Keep the coils of a 24 V stepper motor off its steel stack and its metal end cap, over the front half of the stack.

- Stack: 16.8 mm long; the datum is its front face. Eight poles, 45° apart, necks 3.8 mm wide. Slots lie between octagons 25 and 38.2 mm across flats, with 1.4 mm corners and 1.3 mm mouths to the bore.
- A similar lining enters from the far end and reaches 8.3 mm in.
- Each pole takes 33 turns of 0.55 mm wire, no more than half filling its room, with heads 3.6 mm high above the lining on the pole's end. They are wound tight by a 0.9 mm needle through the mouths.
- The cap's inside is 38.4 mm across its nearest flats at 3.9 mm in front of the datum, and 5.5 mm deep.
- Up to 100 °C, and it must not feed a flame.
- 500,000 a year.

One moulding in flame-retardant PA6 replaces eight loose slot papers and pushes in from the front.

Its liners reach 8.3 mm into the slots, so the two linings stop 0.2 mm apart at the middle. They are 0.83 mm thick at the root and, with 0.5° of draft on both faces, 0.69 mm at the tip. Much thinner would be hard to fill over that length; much thicker would take copper room. With 0.02 mm of play at the root they are a push fit. They stay open at the mouths for the needle.

Outside the stack the coil heads need fences while they are wound. A 3.9 mm flange stands on each pole shoe, and a closed wall of the same height keeps the wire from the cap's sides. Over each pole's end lies a 0.83 mm bridge with its edges rounded to 0.5 mm, so that tight wire isn't cut. The heads build up from this bridge to 4.43 mm, so their rounded crowns stand 0.53 mm above the fences, and 1.07 mm of air is left to the bottom of the cap's 5.5 mm hollow.

CAD program (CadQuery, mm):

```python
"""Front insulator."""

import math

import cadquery as cq

POLES = 8
BORE_D, SHOE_AF, YOKE_AF, NECK_W, MOUTH_W, SLOT_R = 23, 25, 38.2, 3.8, 1.3, 1.4
LINER_PLAY, LINER_DRAFT, LINER_L = 0.02, 0.5, 8.3  # a push fit at the root
LINER_T = 0.83
SPOOL_R, FLANGE_H = 0.5, 3.9
LINED = LINER_PLAY + LINER_T
LINER_R = SLOT_R - LINED
COIL_IN = SHOE_AF / 2 + LINED
COIL_OUT = YOKE_AF / 2 - LINED
COIL_W = COIL_OUT - COIL_IN
EYE_W = NECK_W + 2 * LINED
POLE_PITCH = 360 / POLES
HALF_PITCH = math.radians(POLE_PITCH / 2)


def by_pole(pole, out, side):
    """A point out along a pole and to its side. Half numbers are the slots."""
    turn = cq.Location((0, 0, 0), (0, 0, 1), POLE_PITCH * pole)
    return (turn * cq.Location((out, side, 0))).toTuple()[0]


def rounded(points, corner_r):
    """A closed outline with all its corners rounded, ready to extrude."""
    wire = cq.Wire.makePolygon([cq.Vector(*p) for p in points], close=True)
    return cq.Workplane("XY").add(wire.fillet2D(corner_r, wire.Vertices())).toPending()


def octagon(across_flats, corner_r):
    corner = across_flats / 2 / math.cos(HALF_PITCH)
    return rounded([by_pole(i + 0.5, corner, 0) for i in range(POLES)], corner_r)


def slot(inset, corner_r):
    """The first winding slot, drawn in from the steel by inset."""
    inner, outer = SHOE_AF / 2 + inset, YOKE_AF / 2 - inset
    side = NECK_W / 2 + inset
    points = [
        by_pole(0, inner, side),
        by_pole(0, outer, side),
        by_pole(0.5, outer / math.cos(HALF_PITCH), 0),
        by_pole(1, outer, -side),
        by_pole(1, inner, -side),
        by_pole(0.5, inner / math.cos(HALF_PITCH), 0),
    ]
    return rounded(points, corner_r)


def liner():
    """Lines one slot to the middle of the stack, and is open at the slot's mouth."""
    # the winding needle's way from the bore into the slot
    mouth = (
        cq.Workplane("XY")
        .moveTo((COIL_OUT + BORE_D / 4) / 2, 0)
        .rect(COIL_OUT - BORE_D / 4, MOUTH_W + 2 * LINER_PLAY)
        .extrude(-LINER_L, taper=-LINER_DRAFT)
        .rotate((0, 0, 0), (0, 0, 1), POLE_PITCH / 2)
    )
    return (
        slot(LINER_PLAY, LINER_R + LINER_T)
        .extrude(-LINER_L, taper=LINER_DRAFT)
        .cut(slot(LINED, LINER_R).extrude(-LINER_L, taper=-LINER_DRAFT))
        .cut(mouth)
    )


def shoe_flange():
    """A flange on one pole shoe, between two mouths."""
    def half_width(out):
        return out * math.tan(HALF_PITCH) - (MOUTH_W / 2 + LINER_PLAY) / math.cos(HALF_PITCH)

    inner, outer = COIL_IN - LINER_T, COIL_IN
    return (
        cq.Workplane("XY")
        .polyline([
            (inner, -half_width(inner)),
            (outer, -half_width(outer)),
            (outer, half_width(outer)),
            (inner, half_width(inner)),
        ])
        .close()
        .extrude(FLANGE_H, taper=LINER_DRAFT)
    )


# a closed wall between the coils and the cap
insulator = (
    octagon(2 * (COIL_OUT + LINER_T), LINER_R + LINER_T)
    .extrude(FLANGE_H, taper=LINER_DRAFT)
    .cut(octagon(2 * COIL_OUT, LINER_R).extrude(FLANGE_H, taper=-LINER_DRAFT))
)

# over the end of a pole
spool = (
    cq.Workplane("XY")
    .box(COIL_W + LINER_T, EYE_W, LINER_T, centered=(True, True, False))
    .edges("|X and >Z")
    .fillet(SPOOL_R)
    .translate((COIL_IN + COIL_W / 2, 0, 0))
)

for part in (liner(), shoe_flange(), spool):
    for pole in range(POLES):
        insulator = insulator.union(part.rotate((0, 0, 0), (0, 0, 1), POLE_PITCH * pole))

result = insulator
```
